A Hall sensor reads the angle of a servo's steel output shaft from a small magnet. Something has to hold that magnet on the shaft's lower end.

- Magnet: disc 4 x 1.5 mm, magnetised across its diameter. Its field must not be drawn off into the shaft.
- Shaft end: hole 2.0 mm across and 3.6 mm deep, on the axis.
- Sensor: its top is 3.5 mm below the shaft end and wants about 1 mm of air to the magnet.
- The shaft is withdrawn through a 5.0 mm bearing bore with the magnet in place.
- Load: only the magnet's own weight and inertia, at up to 80 rpm.
- Quantity: 3,000 a year.

The carrier must be non-magnetic and round, so it is turned from brass C360.

The bearing bore sets the head's diameter: 4.9 mm passes a 5.0 mm hole. A pocket 4.05 mm across takes the magnet with room for adhesive and leaves a wall of 0.42 mm. The pocket is 1.5 mm deep, so the magnet ends flush.

The head is 2.5 mm high, which puts the magnet's face 3.5 - 2.5 = 1 mm above the sensor. It also leaves 1 mm of brass between the magnet and the steel shaft.

A spigot 1.94 mm across and 2.5 mm long goes into the shaft's hole with 0.03 mm a side for retaining compound. The hole is 1.1 mm deeper, so surplus compound has somewhere to go. Bonding is enough, since almost no torque passes here.

The model, in FreeCAD:

```python
"""Magnet carrier, spigot up. The origin is in the middle of the head's lower face, where the pocket opens, 2.5 mm below the shaft end."""

import FreeCAD as App
import Part
from FreeCAD import Vector

LEAD_IN = 0.3
TOOTH_CHAMFER = 0.1
MAGNET_H = 1.5
MAGNET_POCKET_D = 4.05
CARRIER_D = 4.9
CARRIER_H = 2.5
SPIGOT_D = 1.94
SPIGOT_L = 2.5


def turned(profile):
    """The half section through points (diameter, height), revolved about Z."""
    points = [Vector(d / 2, 0, z) for d, z in profile]
    section = Part.Face(Part.makePolygon(points + points[:1]))
    return section.revolve(Vector(0, 0, 0), Vector(0, 0, 1), 360)


def carrier_blank():
    c, top = TOOTH_CHAMFER, CARRIER_H + SPIGOT_L
    return [(CARRIER_D - 2 * c, 0), (CARRIER_D, c), (CARRIER_D, CARRIER_H), (SPIGOT_D, CARRIER_H), (SPIGOT_D, top - LEAD_IN), (SPIGOT_D - 2 * LEAD_IN, top)]


carrier = turned([(0, 0), *carrier_blank(), (0, CARRIER_H + SPIGOT_L)])
carrier = carrier.cut(Part.makeCylinder(MAGNET_POCKET_D / 2, MAGNET_H))

result = carrier
Part.show(result)
```
